This side wall joins the base, deck and rear panel of a launcher's head and helps carry a 4 kg hopper on the deck. Measure from the head's centre and the base's underside. M4 screws hold it to the base (top face 2 mm up) 75 mm out, at 40 mm in front and 30 behind; to the deck (underside at 366) 51 mm out, at 52 in front and 56 behind; and to the rear panel (122 behind) 51 mm out, at 32 and 215 high. A motor inside reaches 60 mm out. Outside hangs a 760 g power supply, 30 mm deep, on four M4 screws, 150 mm apart in height and 50 across, centred 17 behind and 135 up. A cover 116.5 mm out needs two fixings 263 up, at 55 in front and 95 behind. The wall also closes the front out to 114 mm, from 150 to 290 high. Mains wiring passes through it. 800 a year.

One bent sheet can meet all these neighbours, so I laser-cut it from 2 mm 5052, which bends well and keeps the head light. The wall's inner face stands 62 mm out, 2 mm clear of the motor.

Four flanges do the joining and stiffen the wall. The foot turns outward, and its screws come up through the base. The rear and top flanges turn inward to the panel and the deck. The front flange turns outward to 114 mm and closes the front, with its upper corner cut at a slope. Self-clinching M4 nuts in the three joining flanges and at the cover's fixings mean nobody has to hold a nut inside.

The supply screws on through four 4.5 mm holes. Two windows, 85 × 110 and 100 × 53 mm, save about 80 g. Cables pass a 25 mm hole for a grommet, and an earth stud stands on bare metal, since mains wiring runs past. The rest is powder coated, with the nut seats masked.

The model, in CadQuery:

```python
"""Right frame."""

import cadquery as cq

SHEET = 2
CLEAR = {4: 4.5}
CLINCH = {4: 5.4}  # holes for self-clinching nuts and standoffs
BASE_X = 114
FRAME_X, FRAME_FRONT, FRAME_BACK, SHOULDER = 62, -90, 122, 304
TOWER_FRONT, TOWER_BACK, DECK_H, FLANGE = -68, 72, 366, 18
CHEEK_LOW, CHEEK_CORNER, CHEEK_TOP = 150, 246, 290
FRAME_FOOT, FRAME_REAR = (-52, 42), (20, 228)  # the flanges' spans in y and in height
FRAME_WINDOW, TOWER_WINDOW = ((-25, 80), (60, 190)), ((-50, 292), (50, 345))  # corners
FOOT_SCREW_X, FOOT_SCREW_Y, FLANGE_SCREW_X, DECK_SCREW_Y, PANEL_SCREW_H = 75, (-40, 30), 51, (-52, 56), (32, 215)
COVER_SCREW_Y, COVER_SCREW_H = (-55, 95), (25, 263)
GROMMET_D = 25
GROMMETS = [(101, 66)]  # y and height
SUPPLY_Y = 17
SUPPLY_H = 135
SUPPLY_HOLES = (150, 50)
FRAME_EARTH = (96, 30)  # y and height
UP, DOWN, RIGHT, LEFT, BACK, FRONT = (0, 0, 1), (0, 0, -1), (1, 0, 0), (-1, 0, 0), (0, 1, 0), (0, -1, 0)


def wall(base, thickness, *corners):
    """A flat wall on the workplane through the corners, each rounded by its third number."""
    body = base.polyline([c[:2] for c in corners]).close().extrude(thickness)
    for corner in corners:
        if len(corner) > 2:
            middle = base.plane.toWorldCoords((corner[0], corner[1], thickness / 2))
            body = body.edges(cq.selectors.NearestToPointSelector(middle.toTuple())).fillet(corner[2])
    return body


def bend(start, end, first, second, thickness):
    """A right-angle bend about the line from start to end, between two directions; its inside radius is the thickness."""
    run = cq.Vector(*end) - cq.Vector(*start)
    normal = cq.Vector(*first).cross(cq.Vector(*second))
    diagonal = 0.5 ** 0.5 * thickness
    return (
        cq.Workplane(cq.Plane(origin=start, xDir=first, normal=normal.toTuple()))
        .moveTo(thickness, 0)
        .lineTo(2 * thickness, 0)
        .threePointArc((2 * diagonal, 2 * diagonal), (0, 2 * thickness))
        .lineTo(0, thickness)
        .threePointArc((diagonal, diagonal), (thickness, 0))
        .close()
        .extrude(run.dot(normal))
    )


def drill(base, places, d):
    return base.pushPoints(places).circle(d / 2).extrude(SHEET)


inner, outer, inward = FRAME_X - SHEET, FRAME_X + 2 * SHEET, FRAME_X - FLANGE
front, back, low, top = FRAME_FRONT + 2 * SHEET, FRAME_BACK - 2 * SHEET, 3 * SHEET, DECK_H - 2 * SHEET
(foot0, foot1), (rear0, rear1) = FRAME_FOOT, FRAME_REAR

side = cq.Workplane("YZ", origin=(FRAME_X, 0, 0))
foot = cq.Workplane("XY", origin=(0, 0, SHEET))
cheek = cq.Workplane("XZ", origin=(0, FRAME_FRONT + SHEET, 0))
rear = cq.Workplane("XZ", origin=(0, FRAME_BACK, 0))
deck = cq.Workplane("XY", origin=(0, 0, DECK_H - SHEET))

frame = wall(
    side, SHEET,
    (front, low, 2), (back, low, 2), (back, SHOULDER, 4), (TOWER_BACK, SHOULDER, 2),
    (TOWER_BACK, top), (TOWER_FRONT, top), (TOWER_FRONT, SHOULDER, 2), (front, SHOULDER, 4),
)
for (y0, h0), (y1, h1) in (FRAME_WINDOW, TOWER_WINDOW):
    frame = frame.cut(wall(side, SHEET, (y0, h0, 8), (y1, h0, 8), (y1, h1, 8), (y0, h1, 8)))

frame = (
    frame
    .union(bend((outer, foot0, low), (outer, foot1, low), LEFT, DOWN, SHEET))
    .union(wall(foot, SHEET, (outer, foot0), (outer + FLANGE, foot0, 3), (outer + FLANGE, foot1, 3), (outer, foot1)))
    .union(bend((outer, front, CHEEK_LOW), (outer, front, CHEEK_TOP), LEFT, FRONT, SHEET))
    .union(wall(cheek, SHEET, (outer, CHEEK_LOW), (BASE_X, CHEEK_LOW, 4), (BASE_X, CHEEK_CORNER, 4), (outer + 4, CHEEK_TOP), (outer, CHEEK_TOP)))
    .union(bend((inner, back, rear0), (inner, back, rear1), RIGHT, BACK, SHEET))
    .union(wall(rear, SHEET, (inner, rear0), (inward, rear0, 3), (inward, rear1, 3), (inner, rear1)))
    .union(bend((inner, TOWER_FRONT, top), (inner, TOWER_BACK - 4, top), RIGHT, UP, SHEET))
    .union(wall(deck, SHEET, (inner, TOWER_FRONT), (inward, TOWER_FRONT, 3), (inward, TOWER_BACK - 4, 3), (inner, TOWER_BACK - 4)))
)

supply_screws = [(SUPPLY_Y + i * SUPPLY_HOLES[1] / 2, SUPPLY_H + j * SUPPLY_HOLES[0] / 2) for i in (1, -1) for j in (1, -1)]
frame = (
    frame
    .cut(drill(side, GROMMETS, GROMMET_D))
    .cut(drill(foot, [(FOOT_SCREW_X, y) for y in FOOT_SCREW_Y], CLINCH[4]))
    .cut(drill(deck, [(FLANGE_SCREW_X, y) for y in DECK_SCREW_Y], CLINCH[4]))
    .cut(drill(rear, [(FLANGE_SCREW_X, h) for h in PANEL_SCREW_H], CLINCH[4]))
    .cut(drill(side, [(y, COVER_SCREW_H[1]) for y in COVER_SCREW_Y], CLINCH[4]))
    .cut(drill(side, supply_screws, CLEAR[4]))
    .cut(drill(side, [FRAME_EARTH], 4))
)

result = frame
```
